- Sits on a servo motor's shaft and holds a thin flexible ball bearing oval, which drives a strain wave gear.
- Stations in mm from the bearing's motor-side face, gear side positive.
- Bearing: bore 9 while round, 2.2 wide, inner ring 0.35 thick. It stays on for good, pushed on from the motor side, and must be spread by 0.127 at each end of the long axis. On the short axis its cage comes in to 4.92 radius at the gear-side face.
- Motor shaft: 3 h6. Technicians take the part off with a hex key.
- Screw heads inside the gear start at 6.1.
- Torque 12 mN m continuous, up to 10,000 rpm.
- 1,500 a year, in a shop whose grinders can't follow an oval.

The oval has to be true to the motor shaft, so its outline is milled in the same set-up that reams the 3 mm bore. The round shapes are turned from C45 bar.

On the long axis the oval's radius is 4.627 mm: the bearing's 4.5 plus the lift. On the short axis it is 0.03 mm smaller than the sprung ring, which leaves room for retaining compound.

The bearing is pushed against a round shoulder, 9.7 mm across and 0.5 mm thick. That backs the ring by 0.22 mm on the long axis and still clears the cage by 0.07 mm on the short one.

Behind the oval a hub, 7 mm across and 3.4 mm long, takes two M2 set screws at right angles, 1.7 mm back. The wall there is 2 mm, or five turns of thread. The hub is narrower than the bearing's bore, so the bearing passes over it. The bore has a 0.3 mm chamfer at the motor end to find the shaft.

The model, in OpenSCAD:

```openscad
// Cam. The oval, its shoulder and the hub that clamps on the motor shaft. Origin: the oval's rear face.

$fn = 96;

EDGE = 0.2;
LEAD_IN = 0.3;
M2 = 2;
MODULE = 0.127;  // of the gear's teeth: 100 on a pitch circle of half an inch
LIFT = MODULE;  // how far the cam spreads the bearing at each end of the long axis
CAM_D = 9;  // the flexible bearing's bore while it is round
CAM_GAP = 0.03;  // for retaining compound on the short axis; on the long axis the cam fills the bore
WAVE_W = 2.2;
CAM_SHOULDER_D = 9.7;
CAM_SHOULDER_L = 0.5;
CAM_HUB_D = 7;
CAM_HUB_L = 3.4;
MOTOR_SHAFT_D = 3;  // H7 for an h6 motor shaft
SET_SCREW_AT = -1.7;
SET_SCREW_ANGLES = [0, 90];
CAM_OVAL_D = CAM_D - CAM_GAP;
CAM_OVAL_LIFT = LIFT + CAM_GAP / 2;

front = WAVE_W + CAM_SHOULDER_L;
eps = 0.01;

function polar(r, angle) = r * [cos(angle), sin(angle)];

// Four quarter arcs as long as a circle of diameter d, spread by lift on X.
module oval(d, lift = LIFT) {
    centre = lift / (1 - sqrt(0.5));
    steps = $fn / 4;
    polygon([
        for (arc = [[0, 1], [90, -1], [180, 1], [270, -1]], i = [0 : steps - 1])
            let (middle = arc[0], way = arc[1], r = d / 2 - (centre - lift) * way)
                polar(centre * way, middle) + polar(r, middle - 45 + 90 * i / steps)
    ]);
}

// The oval, chamfered at its rear face.
module wave() {
    hull() {
        linear_extrude(WAVE_W + eps)
            oval(CAM_OVAL_D - 2 * EDGE, CAM_OVAL_LIFT);
        translate([0, 0, EDGE])
            linear_extrude(WAVE_W - EDGE + eps)
                oval(CAM_OVAL_D, CAM_OVAL_LIFT);
    }
}

module hub() {
    translate([0, 0, -CAM_HUB_L]) {
        cylinder(h = EDGE, d1 = CAM_HUB_D - 2 * EDGE, d2 = CAM_HUB_D);
        translate([0, 0, EDGE])
            cylinder(h = CAM_HUB_L - EDGE + WAVE_W / 2, d = CAM_HUB_D);
    }
}

// Cuts a chamfer around the shaft's bore; the bore opens at z = 0, towards -z.
module bore_chamfer(size) {
    translate([0, 0, -eps])
        cylinder(h = size + 2 * eps,
                 r1 = MOTOR_SHAFT_D / 2 + size + eps,
                 r2 = MOTOR_SHAFT_D / 2 - eps);
}

difference() {
    union() {
        wave();
        translate([0, 0, WAVE_W])
            cylinder(h = CAM_SHOULDER_L, d = CAM_SHOULDER_D);
        hub();
    }

    translate([0, 0, -CAM_HUB_L - eps])
        cylinder(h = CAM_HUB_L + front + 2 * eps, d = MOTOR_SHAFT_D);
    translate([0, 0, -CAM_HUB_L])
        bore_chamfer(LEAD_IN);
    translate([0, 0, front])
        mirror([0, 0, 1])
            bore_chamfer(EDGE);

    // Where the set screws enter the cam's hub.
    for (angle = SET_SCREW_ANGLES)
        translate([0, 0, SET_SCREW_AT])
            rotate([0, 90, angle])
                cylinder(h = CAM_HUB_D / 2 + eps, d = M2);
}
```
